Background: on a tool balancer's spring case stands a small round boss with a pin in it. When the spring breaks, the pin strikes a fixed stop and halts the drum. The bracket must lead that blow into the case's thin wall.

Requirements, with heights from the wall's outer face at the boss:
- Wall: steel, 1 mm thick, 137 mm outside diameter, straight for 14 mm to either side of the boss along the axis.
- Boss: 19 mm across up to 6.5 mm, then a 16 mm neck up to 8.5 mm. A screw head seats on the neck's end and must not touch the bracket.
- The blow acts along the circumference, about 13.5 mm high, from a 9 kg tool dropping about 120 mm.
- Bolt heads begin 33 mm to either side along the circumference.
- Fixed stops pass at 12 mm.
- Bracket, boss and wall are joined for good. 20,000 a year.

A blow 13.5 mm above a 1 mm wall tries to tip the boss over. Its own 19 mm base is short for that, so the bracket is a bridge with feet fore and aft along the circumference. The foot centres are 48 mm apart and lie about 18 mm below the blow, so each foot is lifted or pressed with 18 / 48, or 0.38 of it.

The strip is 24 mm wide, within the wall's straight part, and 1.5 mm thick. A 16.1 mm hole fits the neck and leaves about 4 mm of sheet on each side. The top ends at 8 mm, half a millimetre below the screw's seat.

The legs splay outward, and each 12 mm foot is tilted 20.5° to lie on the round wall, with room for two spot welds. Toe to toe it measures 60 mm, clear of the bolt heads.

Steel DC01 bends and welds easily. A progressive die makes it, with inside bend radii of one thickness.

CAD program (FreeCAD, mm):

```python
"""Safety bracket. A bridge over the boss, whose feet lead the blow of an arrested fall into the spring case's wall."""

import FreeCAD as App
import Part
from FreeCAD import Vector

CUP_R = 67.5
CUP_T = 1
PIN_PLAY = 0.1
HOLLOW_BORE_L = 8.5
SAFETY_SEAT_R = CUP_R + CUP_T
SAFETY_NECK = (16, 2)
BRACKET_W, BRACKET_T, BRACKET_BEND, BRACKET_TOP, BRACKET_FOOT, FOOT_ANGLE = 24, 1.5, 1.5, 26, 12, 20.5
BRACKET_Z = HOLLOW_BORE_L - SAFETY_NECK[1]
BRACKET_KNEE = Vector(0, BRACKET_TOP / 2, BRACKET_Z + BRACKET_T / 2)  # the middle of the sheet, from here to the toe
foot_turn = App.Rotation(Vector(1, 0, 0), -FOOT_ANGLE)
BRACKET_HEEL, BRACKET_TOE = (foot_turn.multVec(Vector(0, s * BRACKET_FOOT / 2, SAFETY_SEAT_R + BRACKET_T / 2)) - Vector(0, 0, SAFETY_SEAT_R) for s in (-1, 1))


def miter(n1, n2):
    """From the middle of the sheet to its upper face, where two flats with these normals meet."""
    return (n1 + n2) * (BRACKET_T / 2 / (1 + n1.dot(n2)))


def bends(shape, points):
    """The edges across the sheet through these points, on both sides of the bracket."""
    found = []
    for e in shape.Edges:
        c = e.CenterOfMass
        if any((Vector(c.x, abs(c.y), c.z) - p).Length < 1e-3 for p in points):
            found.append(e)
    return found


top_normal = Vector(0, 0, 1)
leg = BRACKET_HEEL - BRACKET_KNEE
leg_normal = Vector(0, -leg.z, leg.y).normalize()
foot_normal = foot_turn.multVec(top_normal)

side = [
    (BRACKET_KNEE, miter(top_normal, leg_normal)),
    (BRACKET_HEEL, miter(leg_normal, foot_normal)),
    (BRACKET_TOE, miter(foot_normal, foot_normal)),
]
upper = [p + m for p, m in side]
lower = [p - m for p, m in side]
half = upper + lower[::-1]
outline = half + [Vector(0, -p.y, p.z) for p in half[::-1]]

profile = Part.Face(Part.makePolygon(outline + outline[:1]))
profile.translate(Vector(-BRACKET_W / 2, 0, 0))
bracket = profile.extrude(Vector(BRACKET_W, 0, 0))

# inside and outside of the bends
bracket = bracket.makeFillet(BRACKET_BEND, bends(bracket, [lower[0], upper[1]]))
bracket = bracket.makeFillet(BRACKET_BEND + BRACKET_T, bends(bracket, [upper[0], lower[1]]))

hole = Part.makeCylinder((SAFETY_NECK[0] + PIN_PLAY) / 2, BRACKET_Z + 2 * BRACKET_T)
bracket = bracket.cut(hole)

result = bracket
Part.show(result)
```
